Design the link that turns both front wheels of a small car together. x points aft, y across, z up, from a datum on the centre line.

- Knuckle pins: upright, 2.8 mm, at y = ±24. They move from x = -0.2 (straight) to +0.4 (lock).
- Travel: ±2.75 mm in y, ending on walls with inner faces at y = ±11.5.
- Windows in those walls: x = ±3.2, z = -0.1 to 2.2.
- Drive: a 2 mm peg along x, from x = 0.5 to 3.5. It swings between z = -1.0 and -2.1, and pushes with 2 N at stall, plus the motor's blow at lock.
- Return: two spring legs of 0.4 mm wire hang from z = 9.5 to 1.6, between x = 0 and -2.5, with inner faces 3.1 mm apart. They push with about 0.7 N.
- Keep clear of a shaft whose top is at z = -4.0, a cover at z = 5.0, two 4.2 mm screw heads that hang from it to z = 3.2 at x = 3.7, y = ±9.2, the motor's shaft, whose underside is at z = 4.0 from x = 1.5 aft, and the gears from x = 3.4 aft.
- Greased, indoors; 10 a year.

One flat bar can carry every interface, so I print it lying flat in PA12. It is 6 mm wide and 2 mm thick, which leaves 0.2 mm each side in the windows.

The eyes are slots 3.0 mm wide and 3.6 mm long, because the pins move 0.6 mm fore and aft as the knuckles swing.

Below, a fork with a 2.2 mm gap reaches to z = -3.3. It holds the peg at its lowest and clears the shaft by 0.7 mm. A 0.4 mm recess between the prongs frees the peg's top.

Stops at y = ±8.75 meet the walls after 2.75 mm. A sloping web joins each prong to its stop, so the blow at lock goes straight across and doesn't bend the prong.

Above, a lug 3.1 mm wide fills the space between the spring's legs. Its roofed top parts them as they come down. It ends at x = 1.0, 0.5 mm short of the motor's shaft. The bar is thinned to 1.2 mm around it, since the legs' tips at z = 1.6 would otherwise strike.

CAD program (CadQuery, mm):

```python
"""Tie rod. Origin in the middle of its underside."""

import math
import cadquery as cq

WALL = 1.4
PLAY = 0.2
KINGPIN_Y = 24
LEAD_IN = 0.4
STEER_ARM = 6.5
LOCK = 25
ARM_PIN_D = 2.8
ROD_Z, ROD_W = (15.5, 17.5), 6
ROD_X = -STEER_ARM + 0.2
ROD_TRAVEL = STEER_ARM * math.sin(math.radians(LOCK))
ROD_LUG_Z, ROD_LUG_T, FORK_Z = 14, 1.4, 12.2
ROD_WAIST = (10.4, 0.8)  # length and depth of the step in which the spring's legs hang
STEER_BOX_HALF = 13
SECTOR_T = 3.04
SECTOR_X = (-2.8, -2.8 + SECTOR_T)
PEG_D = 2
PEG_L = 6
SPRING_R = 1.75
SPRING_WIRE = 0.4
SPRING_LUG_X, SPRING_LUG_TOP, SPRING_LUG_ROOF = (-10.6, -5.3), 19.4, 0.7  # on the tie rod; its roof parts the legs as the cover comes down
SPRING_LUG_HALF = SPRING_R - SPRING_WIRE / 2


def mid(span):
    return (span[0] + span[1]) / 2


def size(span):
    return abs(span[1] - span[0])


def both(half):
    return -half, half


def about(centre, width):
    return centre - width / 2, centre + width / 2


def pair(x, y):
    return [(x, -y), (x, y)]


def block(x, y, z):
    """A box over the spans x, y and z."""
    return cq.Workplane("XY", origin=(mid(x), mid(y), mid(z))).box(size(x), size(y), size(z))


def prism(points, span):
    """A polygon of points (y, z) extruded over a span of x."""
    return cq.Workplane("YZ", origin=(span[0], 0, 0)).polyline(points).close().extrude(size(span))


PEG_END_X = SECTOR_X[1] - PEG_L
ROD_STOP_Y = STEER_BOX_HALF - WALL - 0.1 - ROD_TRAVEL

t, lug = size(ROD_Z), ROD_LUG_Z - ROD_Z[0]
fork, gap, prong = (PEG_END_X - 2 * PLAY - ROD_X, ROD_W / 2), (PEG_D + PLAY) / 2, FORK_Z - ROD_Z[0]
shoulder = SPRING_LUG_TOP - ROD_Z[0]

rod = (
    cq.Workplane("XY")
    .slot2D(2 * KINGPIN_Y + ROD_W, ROD_W, 90)
    .pushPoints(pair(0.1, KINGPIN_Y))
    .slot2D(0.6 + ARM_PIN_D + PLAY, ARM_PIN_D + PLAY)
    .extrude(t)
    .cut(block(both(ROD_W), about(0, ROD_WAIST[0]), (t - ROD_WAIST[1], t)))
)

half = [(SPRING_LUG_HALF, 0), (SPRING_LUG_HALF, shoulder), (SPRING_LUG_HALF - SPRING_LUG_ROOF, shoulder + SPRING_LUG_ROOF)]
rod = rod.union(prism(half + [(-y, z) for y, z in reversed(half)], [x - ROD_X for x in SPRING_LUG_X]))  # between the spring's legs

for side in (-1, 1):  # fork for the sector's peg; a web takes the blow at lock from each prong straight to its end stop
    rod = rod.union(prism([(side * y, z) for y, z in ((gap, 0), (gap, prong + LEAD_IN), (gap + LEAD_IN, prong), (gap + ROD_LUG_T, prong), (ROD_STOP_Y, lug), (ROD_STOP_Y, 0))], fork))
rod = rod.cut(block(fork, both(gap), (0, 2 * PLAY)))

for side in (-1, 1):  # end stops
    rod = rod.union(block(about(0, ROD_W - 2), (side * ROD_STOP_Y, side * (ROD_STOP_Y - ROD_LUG_T)), (lug, 0)))

result = rod
```
